This float sits on the back of an underwater robot's hull, under a free-flooding cover. It must give at least 0.2 kg of net lift in fresh water, as high up as it can, and survive 100 m. Two a year.

Take heights from the hull's axis. The hull's radius is 60. At the float's front end the cover's inside is a half ellipse, 65 half wide, rising from height 27 to 98; it grows larger aft. There are 76 mm of length before the next fitting. The float is bonded into the cover and comes off with it, so it has to enter from below through an opening 120.8 wide. Two rails, 4 wide, hang from the roof 26 either side of the centre line and are cut to suit your top face.

Lift at 1.0 MPa calls for a foam that doesn't crush or soak: rigid closed-cell PVC of 200 kg/m³. It is routed from slab, so the block keeps one section over its whole 75 mm.

That section is set by the front end, where the cover is smallest. The crown stands at 95.5, 2.5 mm under the roof. The flanks are cut straight at 59.5, so the block passes the opening with 0.9 mm a side. Underneath, an arc of 60.4 radius clears the hull. The block stops at height 25, since foam beside the hull's middle does little to right it.

The section is about 4,100 mm², which makes 0.31 litres and 0.31 × 0.8 = 0.25 kg of net lift.

The model, in CadQuery:

```python
"""Front foam."""

import math
import cadquery as cq

HULL_R = 60
FAIRING_GAP = 0.4
FOAM = {"front": (215, 75, 63, 95.5, 27), "middle": (323.5, 47, 66.5, 113.5, 32), "rear": (536, 60, 61, 90, 31), "band": (293, 28, 60, 106, 46)}
FOAM_FLANK = 59.5
FOAM_FOOT = 25


def foam_corners(which):
    """Right half of a foam block's section, from its foot beside the hull by the flank, hip and shoulder to the crown."""
    half, crown, widest = FOAM[which][2:]
    on = lambda degrees: (half * math.cos(math.radians(degrees)), widest + (crown - widest) * math.sin(math.radians(degrees)))
    hip, shoulder = math.degrees(math.acos(FOAM_FLANK / half)), 50
    return (math.sqrt((HULL_R + FAIRING_GAP) ** 2 - FOAM_FOOT**2), FOAM_FOOT), (FOAM_FLANK, FOAM_FOOT), on(hip), on((hip + shoulder) / 2), on(shoulder), (0, crown)


def foam_section(which):
    """It lies in x and y about the hull's axis."""
    foot, corner, hip, side, shoulder, crown = foam_corners(which)
    left = lambda point: (-point[0], point[1])
    return (
        cq.Workplane("XY")
        .moveTo(*foot)
        .lineTo(*corner)
        .lineTo(*hip)
        .threePointArc(side, shoulder)
        .threePointArc(crown, left(shoulder))
        .threePointArc(left(side), left(hip))
        .lineTo(*left(corner))
        .lineTo(*left(foot))
        .threePointArc((0, HULL_R + FAIRING_GAP), foot)
        .close()
    )


def foam_block(which):
    """Rigid closed-cell PVC foam, 200 kg/m3."""
    return foam_section(which).extrude(FOAM[which][1])


result = foam_block("front")
```
